The hand tiller of our pallet truck swivels on this spindle. Datum: outer face of the lower bush, on the axis.

Both bushes have a 35 bore and are 16 long with their flanges; the upper one's outer face is at 60 and takes the weight. A friction ring, 59 across, rubs on the spindle just outside that bush. Two upright yoke plates, 10 thick, are welded on at height 68. They stand 8.7 to 18.7 either side of centre, and their feet run from 21 behind the axis to 33 in front. A stop lug, 8 thick, is welded to the rim between 60 and 68. Below, an angle sensor's ring with an 18.2 bore clamps on between −5 and −15. Four leads of 5, 3, 2 and 2 mm must pass up the middle.

Load: 300 N by hand, at height 475. Indoors, 200 a year.

Journal, shoulder and sensor seat must run true to each other, so the spindle is turned from one billet. Yokes and lug are welded to it, which calls for a weldable steel: S355.

The head is 76 across and 8 thick. The yokes' furthest corner lies √(33² + 18.7²) = 37.9 mm from the axis, so the disc just reaches it. Its underside rests on the upper bush and covers the friction ring.

The journal is 34.96 for running play. At the middle of the upper bush, height 52, the pull gives 300 x 0.423 = 127 N m, and the hollow section sees about 31 MPa. A 12 mm bore takes the four leads. The leads rub on both its mouths each time the tiller swivels, and sharp corners would wear through their jackets, so both are rounded to a 1 mm radius. A groove for a standard 35 mm circlip, just below the lower bush, holds the spindle down with about 0.3 mm of end play. Under it the shaft steps to 18 for the sensor.

The model, in OpenSCAD:

```openscad
// Tiller spindle.

$fn = 180;

FIT = 0.04;
CLIP = [33, 1.5];  // DIN 471: groove, thickness
COLUMN_TOP = 570;
HOUSING_H = 58;
SPINDLE_TOP = COLUMN_TOP + HOUSING_H + 10;
JOURNAL_D = 35;
SPINDLE_BORE = 12;
MOUTH_R = 1;  // at both ends of the bore, where the leads rub
SPINDLE_D = 76;
SPINDLE_T = 8;

top = SPINDLE_TOP - COLUMN_TOP;
d = JOURNAL_D - FIT;
groove = CLIP[0];
clip = CLIP[1];

// Quarter arc of the bore's mouth as (diameter, z), centred at height z.
function mouth(z, start) = [
    for (i = [0:16])
        let (a = start - 90 * i / 16)
        [SPINDLE_BORE + 2 * MOUTH_R * (1 + cos(a)), z + MOUTH_R * sin(a)]
];

// Revolves corners (diameter, z) about z.
module turned(corners) {
    rotate_extrude()
        polygon([for (c = corners) [c[0] / 2, c[1]]]);
}

turned(concat(
    mouth(top - MOUTH_R, 180),
    [
        [SPINDLE_D - 1, top],
        [SPINDLE_D, top - 0.5],
        [SPINDLE_D, top - SPINDLE_T],
        [d, top - SPINDLE_T],
        [d, -0.2],
        [groove, -0.2],
        [groove, -0.3 - clip],
        [d, -0.3 - clip],
        [d, -4],
        [d - 1, -4.5],
        [18, -4.5],
        [18, -14],
        [16, -15]
    ],
    mouth(-15 + MOUTH_R, 270)
));
```
